- Fixed lower anchor for a gas strut that holds up a machine's hood. One in each of two hollow sheet-steel pillars.
- Datum: the face of the pillar wall that looks into the machine.
- That wall is 2 mm thick. The pillar's far wall has its inner face 223 mm behind the datum.
- The strut's eye is 10 mm wide and turns on an 8 mm shoulder screw with 9 mm of M6 thread. Its near side is 40 mm out from the datum.
- The strut pushes with 300 N, rising to about 400 N when compressed, square to the post.
- The pillar is welded and painted as one unit.
- 400 a year.

The force acts at the middle of the eye, 45 mm from the wall: 400 x 45 = 18 N m. Welded to the 2 mm wall alone, a stub would flex the sheet each time the hood moves. The post therefore runs through the pillar and is welded to both walls. Over 223 mm the moment becomes a pair of forces of about 80 N.

That makes it a 263 mm length of 16 mm round S235, which welds readily to the pillar. Bending stress at the wall is 18,000 / 402 = 45 MPa. The lathe faces it, puts a 0.5 mm chamfer on the outer end and taps M6 there in a 14 mm deep hole, which takes the screw's 9 mm of thread with room to spare. Paint follows after welding.

The part in FreeCAD (millimetres):

```python
"""Strut post."""

import FreeCAD as App
import Part
from FreeCAD import Vector

HALF = 800
OPENING = 575
SHEET = 2
LEAD_IN = 0.5
PILLAR_W = HALF - OPENING
STRUT_X = 530
STRUT_EYE = 10
STRUT_POST_D = 16
STRUT_POST = (SHEET - PILLAR_W, OPENING - STRUT_X - STRUT_EYE / 2)  # through the pillar, and welded to both of its walls

root, length = STRUT_POST
post = Part.makeCylinder(STRUT_POST_D / 2, length - root, Vector(0, 0, root))
post = post.makeChamfer(LEAD_IN, [e for e in post.Edges if abs(e.CenterOfMass.z - length) < 1e-4])
post = post.cut(Part.makeCylinder(6 / 2, 14, Vector(0, 0, length - 14)))

result = post
Part.show(result)
```
